An overhead plug-in breaker unit is switched by a rocking bail: two legs on pivots in the box's sides, joined by a bridge that pushes the breaker's toggle. This part is the leg that the bridge is released from when the breaker is changed.

Datum: the pivot axis and the box's middle plane.
- Pivot: a fixed 8 mm stud, with 2.3 mm free between its shoulder, 118.1 mm from the middle, and a clip.
- Bridge: 32 mm wide, underside 97.6 mm from the axis. Its end has a slot for an M4 screw, 110 mm from the middle, and a 3.3 mm hole 8 mm to each side of it.
- The bridge must come off with one screw, worked from the front; the leg then turns aside.
- Motion: rocks through 22°.
- Load: the operating cam pushes the bail with up to 150 × 105/78 = 202 N along the duct; allow half for each leg.
- Box wall: 120.5 mm from the middle.
- Dry indoor use; 1,500 a year.

The leg has to turn freely on a stud with 2.3 mm of bearing length and give the bridge a seat that opens with one screw.

It is an L of 1.9 mm DC01, laser-cut, bent once and zinc plated. That gauge leaves 0.4 mm of end play on the stud; 2.66 mm sheet would not go on. The 8.2 mm pivot hole runs on the 8 mm stud.

The flange turns inward, 18 mm long, with its outer face at 97.6 mm to carry the bridge. A 5.4 mm hole takes a clinched M4 nut, so nobody has to hold a nut behind it. Two 2.98 mm holes grip 3 mm pegs, which take the sideways push and leave the screw only to clamp.

The nut's hole ends 1.4 mm from the bend and would be pulled out of shape there, so the flange is drilled after bending.

Even if its pivot took the whole 101 N, the 32 mm wide leg would see 101 × 97.6/324 = 30 MPa, which plain sheet steel carries easily.

CAD program (CadQuery, mm):

```python
"""Upper leg."""

import cadquery as cq

STRIP = 1.9
PRESS = 0.02
BAIL_W = 32
BAIL_Y = 116
BRIDGE_Z = 97.6
BAIL_SCREW_Y = 110
PEG_X = 8

CENTRE = [(0, 0)]

y, z = BAIL_Y + STRIP, BRIDGE_Z - STRIP
end = BAIL_Y + STRIP / 2 - 17

# Sheet bent with an inside radius of one thickness
leg = (
    cq.Workplane("YZ")
    .polyline(
        [(y, -12), (y, BRIDGE_Z), (end, BRIDGE_Z), (end, z), (BAIL_Y, z), (BAIL_Y, -12)]
    )
    .close()
    .extrude(BAIL_W / 2, both=True)
    .edges("|X and >Y and >Z")
    .fillet(2 * STRIP)
    .edges(cq.selectors.NearestToPointSelector((0, BAIL_Y, z)))
    .fillet(STRIP)
)

leg = (
    leg.copyWorkplane(cq.Workplane("XZ", origin=(0, BAIL_Y, 0)))
    .pushPoints(CENTRE)
    .hole(8.2)
    .copyWorkplane(cq.Workplane("XY", origin=(0, 0, BRIDGE_Z)))
    .pushPoints([(0, BAIL_SCREW_Y)])
    .hole(5.4)
    .copyWorkplane(cq.Workplane("XY", origin=(0, 0, BRIDGE_Z)))
    .pushPoints([(-PEG_X, BAIL_SCREW_Y), (PEG_X, BAIL_SCREW_Y)])
    .hole(3 - PRESS)
)

result = leg
```
